Design the insert that trainees examine to judge early labour on a birthing manikin. It sits in the soft outlet and must come out by hand, without tools, before the baby is delivered.

The outlet is an oval opening, 66 mm wide and 106 mm high, in a silicone wall 3 mm thick. Take the wall's outer face and the oval's centre as datum. Round the opening there is a flat land, 5 mm wide at the bottom and 7 mm at the sides, but only about 1.5 mm at the upper quarters. Behind it, a second soft ring starts 20 mm inside the datum; don't touch it.

A gloved finger pushes inward and also drags outward. It should find an opening that just admits a fingertip, lying 20 to 35 mm below the centre, as the cervix lies early in labour. Lubricant and washing are daily. We build 200 manikins a year, with one insert each.

It is held like a grommet, because the finger loads it both ways. A rim 5 mm wide and 2.5 mm thick lies on the outer land, overhangs it at the upper quarters, and takes the push. Behind the wall a barb stands 2.5 mm out and takes the pull. The groove between them is 4 mm wide for the 3 mm wall. The barb's leading side is a ramp, so the insert presses in, and the rim gives fingers something to peel it out by. The oval is 0.3 mm larger all round than the opening, for a light grip.

Silicone stands the stretching, the lubricant and the washing. It is pressed in a shut mould, with a split ring to form the groove.

The cervix itself is a 2.5 mm wall, gently domed toward the finger on a 150 mm radius and sunk behind the rim. Within 21 mm of the centre the foot of the barb fills its back flat, so there it thickens, to 3 mm at the upper edge of the opening and 4 mm in the middle. Its deepest edge is about 17.5 mm inside the datum, clear of the ring behind. The opening is 12 by 20 mm, 27 mm below the centre.

CAD program (CadQuery, mm):

```python
"""Closed cervix. Its rim bears the examining finger's push, and its barb the pull. It is peeled out by the rim before a birth.

Z points out toward the finger and Y up. Z = 0 lies 14 mm inside the datum, the outer face of the outlet's wall."""

import cadquery as cq

PERINEUM_OPENING = (33, 53)
MOUND = ((2, 58, -68, 82), (10, 52, -64, 74), (14, 40, -58, 61))  # sections of the raised wall round the outlet: height, half width, bottom, top; the last is its outer face
CERVIX_APEX, CERVIX_DOME, CERVIX_GRIP, CLOSED_CERVIX_T = 9, 150, 0.3, 2.5  # the closed cervix, which is buttoned into the perineum's opening for examinations
CERVIX_RIM, CERVIX_BARB = (5, 2.5), (2.5, 5, 10)  # width and thickness of the rim before the perineum; width, foot and top of the barb behind it
CERVIX_OS = (-27, 6, 10)  # below the middle, half width, half height


def opening_edge(z, grow=0):
    """The perineum's opening as the closed cervix stretches it, so much wider."""
    return cq.Workplane("XY", origin=(0, 0, z)).ellipse(*(half + CERVIX_GRIP + grow for half in PERINEUM_OPENING))


def cervix_cup(wall=0):
    """The closed cervix as a solid; with a wall, the room in front of it."""
    dome = cq.Workplane("YZ", origin=(0, 0, CERVIX_APEX - CERVIX_DOME)).sphere(CERVIX_DOME - CLOSED_CERVIX_T + wall)
    return opening_edge(MOUND[-1][0] + CERVIX_RIM[1], -wall).extrude(-25).cut(dome)


(rim, thick), (barb, foot, top) = CERVIX_RIM, CERVIX_BARB
barb_sections = [opening_edge(foot, -1), opening_edge(top - 1, barb), opening_edge(top, barb)]
cervix = (
    opening_edge(MOUND[-1][0], rim)
    .extrude(thick)
    .faces(">Z")
    .edges()
    .fillet(thick - 0.5)
    .union(cq.Workplane(obj=cq.Solid.makeLoft([section.val() for section in barb_sections], True)))
    .union(cervix_cup())
    .cut(cervix_cup(CLOSED_CERVIX_T))
    .cut(cq.Workplane("XY").center(0, CERVIX_OS[0]).ellipse(*CERVIX_OS[1:]).extrude(20))
)

result = cervix
```
